This flat side, one of a pair with inner faces 25 mm apart, protects and carries the camera at the nose of a racing quadcopter. Positions are (x from the craft's centre, nose negative; height above the deck) in mm. M3 screws join it to cross posts at (-93, 13.5), (-73, 42.5) and (-49, 30.5) and to a foot block at (-69, 5); an M2 screw at (-63, 21.5) is the camera's pivot and clamp. A 1.5 mm roof plate enters it at (-61, 36.5), sloping down 26.6° toward the rear, with a tab 8 mm wide. The 4 mm deck has a slot 1.7 mm wide, with 14 mm between its end centres, at x = -69. Propeller tips pass 4.4 mm outside the inner face, about 25 mm up. It is hit often and must be cheap; 4,000 are needed a year.

With only 4.4 mm between the inner face and the propeller tips, the side has to be thin. Phenolic laminate 1.5 mm thick leaves 2.9 mm, fits the deck slot with 0.2 mm of play, and is cheap to replace when it breaks. Its strength in a crash is still to be tested.

The outline is drawn round the screw points with a 3.5 mm margin, which leaves at least 1.9 mm of sheet outside each 3.2 mm hole. The lower edge is flat and sits on the deck. A tab 14 mm long and 3.8 mm deep drops into the slot and stops just short of the deck's underside; its tips are chamfered to find the slot.

A router can't cut a sharp inside corner, so a 2 mm relief hole at each end of the tab lets the shoulders sit flat. The roof gets a 1.7 mm slot at its slope. The pivot hole is 2.2 mm.

CAD program (CadQuery, mm):

```python
"""Cage side."""

from math import atan2, degrees
import cadquery as cq

M3_CLEAR = 3.2
M2_CLEAR = 2.2
LEAD_IN = 0.3
ARM_LENGTH = 110
CAGE_T = 1.5
CAGE_RIM = 3.5
CAGE_POSTS = [(-93, 13.5), (-73, 42.5), (-49, 30.5)]
CAGE_WAIST, CAGE_CHIN = (-56, 19), (-79, 10)
TAB_X, TAB_L, TAB_H = -69, 14, 3.8
SLOT_W, DOG_BONE = 1.7, 2
ROOF_TAB = 8
ROOF_AT = tuple((a + b) / 2 for a, b in zip(*CAGE_POSTS[1:]))
ROOF_SLOPE = degrees(atan2(CAGE_POSTS[2][1] - CAGE_POSTS[1][1], CAGE_POSTS[2][0] - CAGE_POSTS[1][0]))
FOOT_SCREW_Z = 5
PIVOT = (-63, 21.5)

below = (
    cq.Workplane("XY")
    .box(ARM_LENGTH, 3 * CAGE_RIM, CAGE_T, centered=False)
    .translate((-ARM_LENGTH, -3 * CAGE_RIM, 0))
)

tab = (
    cq.Workplane("XY")
    .moveTo(TAB_X, -TAB_H / 2)
    .rect(TAB_L, TAB_H)
    .extrude(CAGE_T)
    .edges("|Z")
    .edges("<Y")
    .chamfer(2 * LEAD_IN)
)

side = (
    cq.Workplane("XY")
    .polyline([*CAGE_POSTS[::-1], CAGE_CHIN, (CAGE_CHIN[0], -CAGE_RIM), (CAGE_WAIST[0], -CAGE_RIM), CAGE_WAIST])
    .close()
    .offset2D(CAGE_RIM, "arc")
    .extrude(CAGE_T)
    .cut(below)
    .pushPoints([(TAB_X + way * (TAB_L + DOG_BONE) / 2, 0) for way in (1, -1)])
    .circle(DOG_BONE / 2)
    .cutBlind(CAGE_T)
    .union(tab)
    .pushPoints([*CAGE_POSTS, (TAB_X, FOOT_SCREW_Z)])
    .circle(M3_CLEAR / 2)
    .cutBlind(CAGE_T)
    .pushPoints([PIVOT])
    .circle(M2_CLEAR / 2)
    .cutBlind(CAGE_T)
    .pushPoints([ROOF_AT])
    .slot2D(ROOF_TAB + SLOT_W, SLOT_W, ROOF_SLOPE)
    .cutBlind(CAGE_T)
)

result = side
```
